A stacker's battery slides out through an opening 206 mm wide and 622 mm high in a 6 mm side wall; this door covers it and lets cooling air through. From the opening's lower rear corner, two surface hinges sit beyond the front edge at heights of 102 and 542 mm, each held to the door by two M5 screws, 34 mm apart and 192 mm forward. A quarter-turn lock of 22 mm, with flats 20 mm apart, sits 30 mm forward and 312 mm up. The fan in the opposite wall is at a height of 480 mm. The door carries no load beyond its own weight and a service hand, and 200 are needed a year.

Since the door only covers and vents, a flat sheet is enough. I lap it 10 mm over the opening all round: the wall then stops it when it closes, and no frame or fold is needed. That makes it 226 x 642 mm.

At 2 mm in DC01 it weighs about 2.2 kg, which two hinges carry easily, and the smooth cold-rolled surface takes paint well.

The vent lies at the fan's height, and the air passes round and over the battery between them. Seven slots, 9 mm high at a pitch of 20 mm, give about 42 cm² while keeping fingers out. They shorten from 120 to 30 mm above and below the middle, which forms a diamond.

The lock's hole has two flats, so the lock body can't turn with the key. Hinge holes are 5.5 mm for M5. Laser cutting makes the whole piece in one pass.

CAD program (FreeCAD, mm):

```python
"""Battery door, for the truck's left wall.

x runs forward, y to the left and z up. The opening's lower rear corner is at x = -46, z = 398,
and the wall's outer face, on which the door lies, at y = 445.
"""

import math

import FreeCAD as App
import Part
from FreeCAD import Vector

LEFT = Vector(0, 1, 0)
CLEAR = {3: 3.4, 4: 4.5, 5: 5.5, 6: 6.6, 8: 9, 10: 11, 12: 13.5, 16: 17.5}  # ISO 273, medium

BODY_HALF = 445
VENT_Z = 878
VENT_LONG = 120
VENT_STEP = 30
VENT_SLOTS = 7
VENT_PITCH = 20
VENT_SLOT = 9
DOOR_REAR, DOOR_FRONT, DOOR_FOOT, DOOR_TOP, DOOR_T, DOOR_LAP = -46, 160, 398, 1020, 2, 10
HINGE_X = DOOR_FRONT + DOOR_LAP + 2
HINGE_Z = (500, 940)
DOOR_VENT_X = 58
LOCK_X = -16
LOCK_Z = 710
LOCK_FLATS = 20
HINGES = [Vector(HINGE_X, BODY_HALF, z) for z in HINGE_Z]
HINGE_SCREWS = [Vector(-26, DOOR_T + 3, z) for z in (-17, 17)]


def holes(places, d, depth=30):
    """Holes along the shanks of the screws that stand at those places."""
    return [Part.makeCylinder(d / 2, depth, place, -LEFT) for place in places]


def vent(x):
    """Slots that fill a diamond."""
    slots = []
    r = VENT_SLOT / 2
    for row in range(-(VENT_SLOTS // 2), VENT_SLOTS // 2 + 1):
        z = VENT_Z + row * VENT_PITCH
        half = (VENT_LONG - abs(row) * VENT_STEP) / 2
        a = Vector(x - half + r, BODY_HALF, z - r)
        b = Vector(x + half - r, BODY_HALF, z - r)
        c = Vector(x + half - r, BODY_HALF, z + r)
        d = Vector(x - half + r, BODY_HALF, z + r)
        wire = Part.Wire([
            Part.LineSegment(a, b).toShape(),
            Part.Arc(b, Vector(x + half, BODY_HALF, z), c).toShape(),
            Part.LineSegment(c, d).toShape(),
            Part.Arc(d, Vector(x - half, BODY_HALF, z), a).toShape(),
        ])
        slots.append(Part.Face(wire))
    return slots


def lock_section(x, z, play=0):
    """M22 with two flats."""
    r = (22 + play) / 2
    u = (LOCK_FLATS + play) / 2
    v = math.sqrt(r**2 - u**2)
    a = Vector(x - u, BODY_HALF, z - v)
    b = Vector(x + u, BODY_HALF, z - v)
    c = Vector(x + u, BODY_HALF, z + v)
    d = Vector(x - u, BODY_HALF, z + v)
    wire = Part.Wire([
        Part.Arc(a, Vector(x, BODY_HALF, z - r), b).toShape(),
        Part.LineSegment(b, c).toShape(),
        Part.Arc(c, Vector(x, BODY_HALF, z + r), d).toShape(),
        Part.LineSegment(d, a).toShape(),
    ])
    return Part.Face(wire)


rear, front, foot, top = DOOR_REAR - DOOR_LAP, DOOR_FRONT + DOOR_LAP, DOOR_FOOT - DOOR_LAP, DOOR_TOP + DOOR_LAP
door = Part.makeBox(front - rear, DOOR_T, top - foot, Vector(rear, BODY_HALF, foot))
door = door.makeFillet(6, [e for e in door.Edges if abs(e.Length - DOOR_T) < 0.001])

openings = vent(DOOR_VENT_X) + [lock_section(LOCK_X, LOCK_Z, 0.5)]
cuts = [face.extrude(LEFT * DOOR_T) for face in openings]
cuts += holes([hinge + screw for hinge in HINGES for screw in HINGE_SCREWS], CLEAR[5])
door = door.cut(cuts)

result = door
Part.show(result)
```
